- The last gear in the fixed arm of a hand mobiliser: it turns the swinging arm about the knuckle axis, through 196°.
- Datum: the wheel's outer face, 0.15 mm off the pocket's floor. The pocket is 37.6 mm across.
- Driver: 20 teeth, module 0.5, 20° pressure angle, hardened, 23 mm away.
- A cover plate lies from 3.35 to 4.85 mm, with a 27 mm hole. The swinging arm's face is at 5.15 mm.
- Bearing 8 × 16 × 5 mm, from 0.65 to 5.65 mm; its end also centres the arm. The post below it is 10 mm thick.
- The arm has three holes for M2.5 screws at 10.5 mm radius (60°, 180°, 300°) and a fixed 2.5 mm pin at 14.6 mm radius (180°), which reaches through the plate. A tooth must stand in line with the pin.
- Load: 2.07 N m.
- 400 a year.

At 23 mm from a 20-tooth gear, module 0.5 gives 72 teeth, 37 mm over the tips. The tooth force is 2.07 / 0.018 = 115 N. The driver is hard, so I use hardened 42CrMo4 here too, turned, drilled and hobbed. The toothed part is 3.2 mm wide, which leaves 0.15 mm below the plate.

A 25.5 mm hub rises through the plate's hole to the arm's face at 5.15 mm. Its wall has room for three M2.5 threads outside the bearing.

The 16 mm bearing seat is 4.5 mm deep, so the bearing stands out by 0.5 mm to centre the arm. It is ground after hardening. Under it a 0.65 mm lip with a 14 mm hole holds the outer ring and clears the post.

The pin's hole is 2.6 mm, a slip fit. It lies just outside the hub's root fillet, and the hob is set with a tooth over it.

CAD program (CadQuery, mm):

```python
"""Arm wheel."""

import math
import cadquery as cq

LEAD_IN = 0.3
END_PLAY = 0.15  # at each face of a gear
MODULE, BACKLASH, PRESSURE_ANGLE = 0.5, 0.02, 20  # backlash off each gear; the teeth run in PTFE grease, NLGI 2
WHEEL_TEETH = 72
GEAR_W = 3.2
ROOT_R = 0.5  # between hub and gear, against cracks in the quench
CASE_T = 5.5
PLATE_T = 1.5
FLOOR = 2
ARM_GAP = 0.3
SIDE_T = CASE_T + PLATE_T
SWING_DEPTH = SIDE_T + ARM_GAP
GEAR_DEPTH = FLOOR + END_PLAY
ARM_BEARING = (8, 16, 5)
PILOT = 0.5  # the 688's outer ring centres the swing case
WHEEL_HUB_D = 25.5
WHEEL_LIP_D = 14
HUB_SCREW_R, HUB_SCREW_ANGLES = 10.5, (60, 180, 300)
DOWEL_D = 2.5
STOP_R, STOP_PLAY = 14.6, 0.1  # the dowel in the arm wheel is the stop pin too


def polar(r, angle):
    return r * math.cos(math.radians(angle)), r * math.sin(math.radians(angle))


def teeth_outline(teeth, backlash=BACKLASH):
    """Involute spur gear with a tooth on +x."""
    pitch, alpha = MODULE * teeth / 2, math.radians(PRESSURE_ANGLE)
    base, tip, root = pitch * math.cos(alpha), pitch + MODULE, pitch - 1.25 * MODULE

    def half(r):
        roll = math.acos(base / r)
        return math.degrees((math.pi * MODULE / 2 - backlash) / (2 * pitch) + math.tan(alpha) - alpha - math.tan(roll) + roll)

    outline = cq.Workplane("XY").moveTo(*polar(root, half(root) - 360 / teeth))
    for k in range(teeth):
        a = 360 * k / teeth
        outline = (
            outline.lineTo(*polar(root, a - half(root)))
            .threePointArc(polar(pitch, a - half(pitch)), polar(tip, a - half(tip)))
            .threePointArc(polar(tip, a), polar(tip, a + half(tip)))
            .threePointArc(polar(pitch, a + half(pitch)), polar(root, a + half(root)))
        )
    return outline.close()


wheel = (
    teeth_outline(WHEEL_TEETH)
    .extrude(GEAR_W)
    .faces(">Z")
    .workplane()
    .circle(WHEEL_HUB_D / 2)
    .extrude(SWING_DEPTH - GEAR_DEPTH - GEAR_W)
    .edges(cq.selectors.NearestToPointSelector((0, 0, GEAR_W)))
    .fillet(ROOT_R)
)

# seat of the 688 bearing
wheel = (
    wheel.faces(">Z")
    .workplane()
    .cboreHole(WHEEL_LIP_D, ARM_BEARING[1], ARM_BEARING[2] - PILOT)
    .faces(">Z")
    .edges(cq.selectors.RadiusNthSelector(0))
    .chamfer(LEAD_IN)
)

wheel = (
    wheel.faces(">Z")
    .workplane(origin=(0, 0, 0))
    .pushPoints([polar(HUB_SCREW_R, a) for a in HUB_SCREW_ANGLES])
    .hole(2.5)  # M2.5
    .faces(">Z")
    .workplane(origin=(0, 0, 0))
    .pushPoints([(-STOP_R, 0)])
    .hole(DOWEL_D + STOP_PLAY)
)

result = wheel
```
